- Outer case of a split current transformer: seals and insulates a wound steel ring, and springs back after the ring is twisted open by 28°.
- Datum: middle of the ring; y along it, z across, x through it.
- Wrapped coil: 327 x 151 mm outside, 292 x 116 inside, 30.1 deep in x.
- A busbar pack 100 mm high in z passes through the window.
- Joint at +y: a clamp covers the core ends from z = -5 to +14 and must stay bare. Its tang, 14 x 1.2, reaches z = -25 and needs holding.
- Two 3.2 mm leads run along the top at x = ±7.5, z = 77 and leave at the -y end. Two 2.4 mm links pass round that end; six spacers sit on the coil.
- At least 4 mm of cover over the coil; 720 V. Coil up to 167 °C.
- 1500 a year; no hardened mould.

The case must insulate, stand 167 °C and twist, so it is silicone. At 1500 a year it is vacuum-cast round the finished coil in a split aluminium mould.

The depth of 38.1 mm leaves 4.0 mm over the coil on each broad face. The outside, 340 x 165, and the window, 279 x 102, leave 7.0 mm on the long limbs and 6.5 on the short ones. The pack has 2 mm of play in height. Over the leads 3.9 mm of rubber remains.

A 30 mm gap bares the joint. It ends 1 mm above the clamp, and below it leaves 10 mm of the tang cast in.

Three outer corners have a radius of 18 mm. The fourth, where the leads come out, has 3 mm: a large round there would bare them before the end face. The window's corners are R22, and the long edges R2.

The model, in CadQuery:

```python
"""Body."""

import math
import cadquery as cq

LENGTH, HEIGHT, DEPTH = 340, 165, 38.1
WINDOW_L, WINDOW_H, WINDOW_R = 279, 102, 22  # CT window for a pack of 100 x 10 busbars on edge
CORNER_R, LEAD_CORNER_R, EDGE_R = 18, 3, 2
GAP, GAP_R = 30, 1
END_W, LIMB_H = (LENGTH - WINDOW_L) / 2, (HEIGHT - WINDOW_H) / 2
CORE_W, CORE_T = 19.1, 6.5
CORE_Y, CORE_Z = (LENGTH - END_W) / 2, (HEIGHT - LIMB_H) / 2
CORE_R = 20
TAPE_T = 0.8
WINDING_T = 4.2
WRAP_T = 0.5
WINDING_R = 1  # corners of the room that the turns fill; the coil's own are rounder
TAPE_END, WINDING_END = 27, 33  # from the middle of each short side
COIL_T = TAPE_T + WINDING_T
ON_WRAP = CORE_T / 2 + COIL_T + WRAP_T
LINK_D, LINK_PITCH, LINK_BOW, LINK_TAPE_Z, WIRE_PLAY = 2.4, 6, 9, 40, 0.1  # stranded links between the halves, bowed where the frame twists
SPACER_T, SPACER_FOOT, SPACER_GRIP, SPACER_PLAY = 3, 8, 0.5, 1.6
SPACER_AT = (-125, 10, 125)  # the middle one stands beside the tails
EYE_T = COIL_T + WRAP_T - SPACER_GRIP
EYE = (CORE_W + 2 * EYE_T, CORE_T + 2 * EYE_T, WINDING_R)  # width, height, corner: it grips the four flats of the five full layers
SPACER = (EYE[0] + 2 * SPACER_T, LIMB_H - 2 * SPACER_PLAY, 10)
SCREW_Z = 3
SLEEVE_H, SLEEVE_DROP, SLEEVE_T, SLEEVE_R, OVERHANG = 19, 8, 1.2, 1, 0.7
CHEEK_PLAY = 0.25  # the first 100 N of the screw spring the cheeks shut
SLEEVE_IN = CORE_T + CHEEK_PLAY
MOUTH_X, WEB_X, CHEEK_Y = -CORE_W / 2 - OVERHANG, CORE_W / 2 + SLEEVE_R, SLEEVE_IN / 2 + SLEEVE_T
TANG_W, TANG_L = 14, 20  # cast into the rubber
NUT_HOLE = 5.4
CABLE_D, WIRE_D, WIRE_BEND, SHRINK_T = 8.3, 3.2, 18, 0.6
SHRUNK_D = CABLE_D + 2 * SHRINK_T
LEAD_PITCH, LEAD_Y = 15, -(LENGTH + SHRUNK_D) / 2
NOTCHES = [(LEAD_PITCH, WIRE_D), (LINK_PITCH, LINK_D)]  # where leads and links pass the spacers
LEAD_BOW = 4
SPLICE_TOP = 41
SPLICE_LAP = 3


def rounded_block(length, height, radius, depth):
    """A block across the frame, centred, with its four corners rounded."""
    return cq.Workplane("YZ").box(length, height, depth).edges("|X").fillet(radius)


def ring(cover=0, radius=0, end=None):
    """The core's ring grown by cover; with an end, only what lies above that height."""
    half = CORE_T / 2 + cover
    width = CORE_W + 2 * cover
    part = rounded_block(2 * (CORE_Y + half), 2 * (CORE_Z + half), CORE_R + half, width).cut(
        rounded_block(2 * (CORE_Y - half), 2 * (CORE_Z - half), CORE_R - half, width)
    )
    if end:
        above = cq.Workplane(origin=(0, 0, end)).box(DEPTH, LENGTH, HEIGHT, centered=(True, True, False))
        part = part.faces("<X or >X").edges().fillet(radius).intersect(above)
    return part


def lead_room(side):
    """A lead's way from a tail of the upper half, along the wrap, out through the square corner and down to the splice sleeve."""
    x, z = side * LEAD_PITCH / 2, CORE_Z + ON_WRAP + WIRE_D / 2 - WIRE_PLAY
    path = cq.Wire.makePolygon(
        [(x, 0, z), (x, LEAD_Y - LEAD_BOW, z), (x, LEAD_Y, SPLICE_TOP - SPLICE_LAP)]
    ).fillet(WIRE_BEND)
    room = cq.Workplane("XZ", origin=(x, 0, z)).circle(WIRE_D / 2).sweep(path, transition="transformed")
    # square where it is taped down along the limb
    taped = cq.Workplane("XZ", origin=(x, 0, z)).rect(WIRE_D, WIRE_D).extrude(CORE_Y - CORE_R)
    return room.union(taped)


def link_room(side):
    """A link's way from the same tail to the lower half's tail of like polarity: on the upper wrap, bowed across the bare core, on the lower wrap."""
    x, out = side * LINK_PITCH / 2, ON_WRAP + LINK_D / 2 - WIRE_PLAY
    y, z = -CORE_Y - out, CORE_Z + out
    legs = [
        cq.Wire.makePolygon([(x, 0, z), (x, y, z), (x, y, LINK_TAPE_Z)]).fillet(CORE_R + out),
        cq.Wire.makePolygon(
            [(x, y, LINK_TAPE_Z), (x, y, TAPE_END), (x + side * LINK_BOW, y, 0), (x, y, -TAPE_END), (x, y, -LINK_TAPE_Z)]
        ).fillet(CORE_R),
        cq.Wire.makePolygon([(x, y, -LINK_TAPE_Z), (x, y, -z), (x, 0, -z)]).fillet(CORE_R + out),
    ]
    path = cq.Wire.assembleEdges([edge for leg in legs for edge in leg.Edges()])
    # square with its tape
    return cq.Workplane("XZ", origin=(x, 0, z)).rect(LINK_D, LINK_D).sweep(path, transition="transformed")


BARE = ring()
WRAPPED = ring(COIL_T + WRAP_T, WINDING_R + WRAP_T, WINDING_END - WRAP_T).union(
    ring(TAPE_T + WRAP_T, TAPE_T + WRAP_T, TAPE_END)
)
HALVES = [WRAPPED, WRAPPED.rotate((0, 0, 0), (0, 1, 0), 180)]
WIRE_ROOMS = [lead_room(side) for side in (-1, 1)] + [link_room(side) for side in (-1, 1)]
SPACERS = [(0, y, z) for z in (CORE_Z, -CORE_Z) for y in SPACER_AT]
JOINT = (0, CORE_Y, SCREW_Z)


def make_spacer():  # stretched over coil and wires; it keeps them off the mould's floor and walls
    width, height, radius = SPACER
    eye_w, eye_h, eye_r = EYE
    foot = cq.Workplane("XZ", origin=(-DEPTH / 4, 0, 0)).box(DEPTH / 2, SPACER_FOOT, SPACER_T)
    eye = cq.Workplane("XZ").box(eye_w, eye_h, SPACER_T).edges("|Y").fillet(eye_r)
    spacer = cq.Workplane("XZ").box(width, height, SPACER_T).edges("|Y").fillet(radius).union(foot).cut(eye)
    for pitch, notch_w in NOTCHES:
        notches = (
            cq.Workplane("XZ")
            .rarray(pitch, 2 * (ON_WRAP - WIRE_PLAY), 2, 2)  # on both sides, so that it fits either limb
            .box(notch_w, 2 * notch_w, SPACER_T)
            .edges("|Y")
            .fillet(notch_w / 4)
        )
        spacer = spacer.cut(notches)
    return spacer


def make_joint_sleeve():
    """A channel over the butt, fast to the lower end. The free end swings in at its mouth, and the screw clamps it between the cheeks."""

    def channel(grow):
        return (
            cq.Workplane(origin=(MOUTH_X, 0, -SLEEVE_DROP))
            .box(WEB_X - MOUTH_X + grow, SLEEVE_IN + 2 * grow, SLEEVE_H, centered=(False, True, False))
            .edges("|Z and >X")
            .fillet(SLEEVE_R + grow)
        )

    tang = cq.Workplane(origin=(0, CHEEK_Y - SLEEVE_T / 2, -SLEEVE_DROP - TANG_L / 2)).box(TANG_W, SLEEVE_T, TANG_L)
    nut_hole = cq.Workplane("XZ").circle(NUT_HOLE / 2).extrude(DEPTH, both=True)
    return channel(SLEEVE_T).cut(channel(0)).union(tang).cut(nut_hole)


spacer = make_spacer()
cast_in = [BARE, make_joint_sleeve().translate(JOINT), *HALVES,
           *[spacer.translate(place) for place in SPACERS], *WIRE_ROOMS]

body = (
    cq.Workplane("YZ")
    .box(LENGTH, HEIGHT, DEPTH)
    .edges("|X and (>Y or <Z)")
    .fillet(CORNER_R)
    .edges("|X and <Y and >Z")
    .fillet(LEAD_CORNER_R)
    .cut(rounded_block(WINDOW_L, WINDOW_H, WINDOW_R, DEPTH))
    .faces("<X or >X")
    .edges()
    .fillet(EDGE_R)
    .cut(cq.Workplane(origin=(0, CORE_Y, 0)).box(2 * DEPTH, 2 * END_W, GAP))
    .edges()
    .filter(lambda e: math.isclose(abs(e.Center().z), GAP / 2))
    .fillet(GAP_R)
)
for item in cast_in:
    body = body.cut(item)

result = body
```
